- Drives the jaws of an air gripper, pushing with 355 N and pulling with 320 N at 7 bar.
- Cylinder: Ø25.4, hard anodised. From its floor to the rod bush there are 18.6 mm, of which travel takes 5.6 and a rubber washer on top of the piston 1.5.
- Air for the push enters through the wall close to the floor.
- Rod: Ø7.88, from above, sealed by an O-ring in its own groove, whose far edge is 2.8 mm from the rod's end. A #8-32 screw from below draws it down; its head is Ø6.8 × 2.2.
- Quad ring 20.29 × 2.62, and a split wear ring 3.18 wide × 1.57 thick.
- The wear ring takes 190 N sideways; the rod bush takes the other half of the couple.
- Needed: 300 a year.

Travel and washer leave 11.5 mm of height, and two grooves and a rod joint must share it. The piston is turned from 6061-T6, with skirt, grooves and socket in one chucking so that they run true.

Only the rings touch the cylinder: the skirt is Ø25.0, 0.2 mm off the wall. The wear ring sits below the seal, as far from the rod bush as it can, because a longer couple lowers the side load. It sees 190 / (25.4 × 3.18) = 2.4 MPa.

Underneath, a Ø19 hub, 1.7 mm high, keeps the rim off the floor, so the incoming air has a ring-shaped space to push on. The rod's socket is Ø7.94 and 4.4 mm deep, enough to cover its O-ring. The screw's head hides in a recess 4 mm deep, and 3.1 mm of metal stays between the two.

The part in build123d (millimetres):

```python
"""Piston."""

from collections import namedtuple
from math import radians, tan
from build123d import *

IN = 25.4
EDGE = 0.3  # broken edges
Thread = namedtuple("Thread", "d pitch core clear")
NO8 = Thread(0.164 * IN, IN / 32, 3.45, 4.4)  # #8-32 UNC
BORE_D = IN
SEAL_LEAD = 30  # flank of the cones that the seals pass
PISTON_H, PISTON_HUB, PISTON_HUB_H = 11.5, 19, 1.7
PISTON_PLAY, PISTON_LAND = 0.4, 1  # only the wear ring and the seal touch the bore
WEAR_GROOVE_D, WEAR_GROOVE_W = 22.2, 3.3
PISTON_GROOVE_D, PISTON_GROOVE_W = 21, 3.4
SOCKET_DEPTH, HEAD_ROOM_D, HEAD_ROOM_DEPTH = 4.4, 7.5, 4
ROD_D = 5 / 16 * IN
WEAR_GROOVE_Z = PISTON_HUB_H + PISTON_LAND
PISTON_GROOVE_Z = WEAR_GROOVE_Z + WEAR_GROOVE_W + PISTON_LAND


def cone_length(step, flank=SEAL_LEAD):
    """Length of a seal's lead-in that narrows by step on the radius."""
    return step / tan(radians(flank))


rim, hub, socket = (BORE_D - PISTON_PLAY) / 2, PISTON_HUB / 2, ROD_D / 2
with BuildPart() as piston:
    with BuildSketch(Plane.XZ):
        Polygon((HEAD_ROOM_D / 2, 0), (hub, 0), (hub, PISTON_HUB_H), (rim - EDGE, PISTON_HUB_H), (rim, PISTON_HUB_H + EDGE),
                (rim, PISTON_H - cone_length(EDGE)), (rim - EDGE, PISTON_H),
                (socket + EDGE, PISTON_H), (socket, PISTON_H - cone_length(EDGE)), (socket, PISTON_H - SOCKET_DEPTH),
                (NO8.clear / 2, PISTON_H - SOCKET_DEPTH), (NO8.clear / 2, HEAD_ROOM_DEPTH), (HEAD_ROOM_D / 2, HEAD_ROOM_DEPTH), align=None)
        # Grooves for the wear ring, as far from the rod bush as it can lie, and for the seal
        for d, width, z in ((WEAR_GROOVE_D, WEAR_GROOVE_W, WEAR_GROOVE_Z), (PISTON_GROOVE_D, PISTON_GROOVE_W, PISTON_GROOVE_Z)):
            with Locations((d / 2, z)):
                Rectangle(rim, width, align=Align.MIN, mode=Mode.SUBTRACT)
    revolve(axis=Axis.Z)

result = piston.part
```
